One shelf in the bathroom cabinet is fixed. It divides the door compartment from the drawers, carries 50 N, and its front edge is the stop for both the door above and the drawer front below.

Heights are from the floor, depths from the front edges of the side panels. The sides are 320 mm apart. Each holds two bolts at depths 77 and 237, with heads 34 mm out, and two 6 mm dowels at 109 and 205, which stand out 21 mm, all at height 752.5. The sides end at depth 314; behind them stand the rear posts, also 320 mm apart. The back panel is at depth 329. The shut door's lower edge is at 752 and the drawer front's upper edge at 749, and the backs of both lie at depth 0.

The buyer locks the shelf with a screwdriver. What is seen through the open door should look clean. Steam and wet bottles are normal. 2,000 a year.

Steam and wet bottles rule out faced chipboard, which swells where water enters a cut edge. I use 15 mm plywood, lacquered white.

It spans the full 320 mm and is 328 mm deep: level with the front edges of the sides, and 1 mm clear of the back panel. It lies between heights 745 and 760, so the door laps its edge by 8 mm and the drawer front by 4 mm.

Strength is no issue. Under 50 N it sags 5 x 50 x 320³ / (384 x 6,000 x 92,250) = 0.04 mm. The thickness comes from the cams, whose 12 mm bores leave 3 mm of board. All four are bored from below, so the upper face is unbroken and wipes clean. The dowels take the shear while the cams pull the sides in.

The model, in CadQuery:

```python
"""Fixed shelf, drawn upside down: its bored underside is at z = 0 and faces up.

x = 0 is midway between the sides and y = 0 midway along their depth; the front edge is at y = -157.
"""

import cadquery as cq

T = 15
OPENING = 320
SIDE_W = 314
HALF, FRONT_Y = OPENING / 2, -SIDE_W / 2
FIXED_D = 328
AXIS = T / 2  # below the bored face
CAM_D, CAM_DEPTH, CAM_SET = 15, 12, 34
BOLT_HOLE = 7
DOWEL_D, DOWEL_L, SEAT = 6, 30, 9
PANEL_CAM, PANEL_DOWEL = 80, 48  # from the middle of the sides' depth

shelf = cq.Workplane("XY", origin=(0, FRONT_Y + FIXED_D / 2, -T)).box(
    OPENING, FIXED_D, T, centered=(True, True, False)
)

# Cam bores in the face, and holes for bolts and dowels in the edge.
shelf = (
    shelf.faces(">Z")
    .workplane(origin=(0, 0, 0))
    .rarray(2 * (HALF - CAM_SET), 2 * PANEL_CAM, 2, 2)
    .hole(CAM_D, CAM_DEPTH)
)
for edge in ("<X", ">X"):
    shelf = (
        shelf.faces(edge)
        .workplane(origin=(0, 0, -AXIS))
        .pushPoints([(-PANEL_CAM, 0), (PANEL_CAM, 0)])
        .hole(BOLT_HOLE, CAM_SET)
        .faces(edge)
        .workplane(origin=(0, 0, -AXIS))
        .pushPoints([(-PANEL_DOWEL, 0), (PANEL_DOWEL, 0)])
        .hole(DOWEL_D, DOWEL_L - SEAT + 1)
    )

result = shelf
```
